The robot's cover has an open tray on top, full of plugs and cables. I need a wall along its left edge that guards them to at least 50 mm above the tray floor and still lets water out, because a sprinkler rains into the tray.

Positions are in mm left of the robot's middle, then ahead of it. The floor's edge runs from (319, −432) to (423, −317), on to (423, 449) and back in to (319, 547), where the floor stops. At both ends the wall runs on in line to the cover's upright flank, whose face is at 307. The floor is 2 mm mild steel sheet with its top 540 above the ground. Stay below 605, because the lowered nozzle sweeps over, and within 475 to the left. It gets knocks, no steady load. 100 a year.

One strip of sheet can follow the floor's edge with only two bends, of about 42° and 47°, so it is laser-cut flat and folded on the brake. DC01, 2 mm thick, matches the floor and welds to it and to the flank. Powder coating follows once the cover is welded.

The strip is 95 mm high. It reaches 600 above the ground, 60 over the floor and under the nozzle's sweep, and hangs 33 below the floor, so the floor's edge meets flat sheet.

Ten windows drain it: six along the straight side and two in each slanted end. Their sills stand 5 mm above the floor, so deeper water runs out. Each narrows toward a rounded top, which leaves a continuous band along the upper edge.

The model, in CadQuery:

```python
"""Left rim. x is the robot's right, y ahead and z up from the ground; the rim is drawn on the right and mirrored to negative x."""

from math import dist
import cadquery as cq

COVER_X = 307
COVER_T = 2
COVER_R = 2
RIM_Z = 600
SKIRT_Z = 505
TRAY_X = 425
RIM_LINE = [(COVER_X + 1.5, -446), (TRAY_X, -318), (TRAY_X, 450), (COVER_X + 1.5, 560)]
WINDOW_Y, WINDOW_PITCH, WINDOW_Z = -225, 125, 545
WINDOW = [(-29, 0), (29, 0), (29, 15), (0, 52), (-29, 15)]


def beside(line, gap):
    """The polyline that runs gap to the left of line."""
    ways = [(cq.Vector(b) - cq.Vector(a)).normalized() for a, b in zip(line, line[1:])]
    lefts = [cq.Vector(-w.y, w.x) for w in (ways[0], *ways, ways[-1])]
    return [
        (cq.Vector(p) + (a + b) * (gap / (1 + a.dot(b)))).toTuple()[:2]
        for p, a, b in zip(line, lefts, lefts[1:])
    ]


def make_right_rim():
    rim = (
        cq.Workplane("XY", origin=(0, 0, SKIRT_Z))
        .polyline(RIM_LINE + beside(RIM_LINE, COVER_T)[::-1])
        .close()
        .extrude(RIM_Z - SKIRT_Z)
    )
    # inside of the bends, then outside
    rim = rim.edges("|Z").edges(">>X[-2]").fillet(COVER_R)
    rim = rim.edges("|Z and >X").fillet(COVER_R + COVER_T)

    window = cq.Workplane("XY").polyline(WINDOW).close().extrude(2 * COVER_T, both=True)
    window = window.edges("|Z").edges(">>Y[1]").fillet(5)
    window = window.edges("|Z and >Y").fillet(7)
    window = window.edges("|Z and <Y").fillet(3)

    for a, b in zip(RIM_LINE, RIM_LINE[1:]):
        way = (cq.Vector(b) - cq.Vector(a)).normalized()
        if a[0] == b[0]:
            spots = [WINDOW_Y - a[1] + k * WINDOW_PITCH for k in range(6)]
        else:
            spots = [dist(a, b) / 2 + s * 37 for s in (-1, 1)]
        for spot in spots:
            plane = cq.Plane(
                origin=cq.Vector(*a, WINDOW_Z) + way * spot,
                xDir=way,
                normal=cq.Vector(way.y, -way.x, 0),
            )
            rim = rim.cut(cq.Workplane(obj=window.val().moved(plane.location)))
    return rim


result = make_right_rim().mirror("YZ")
```
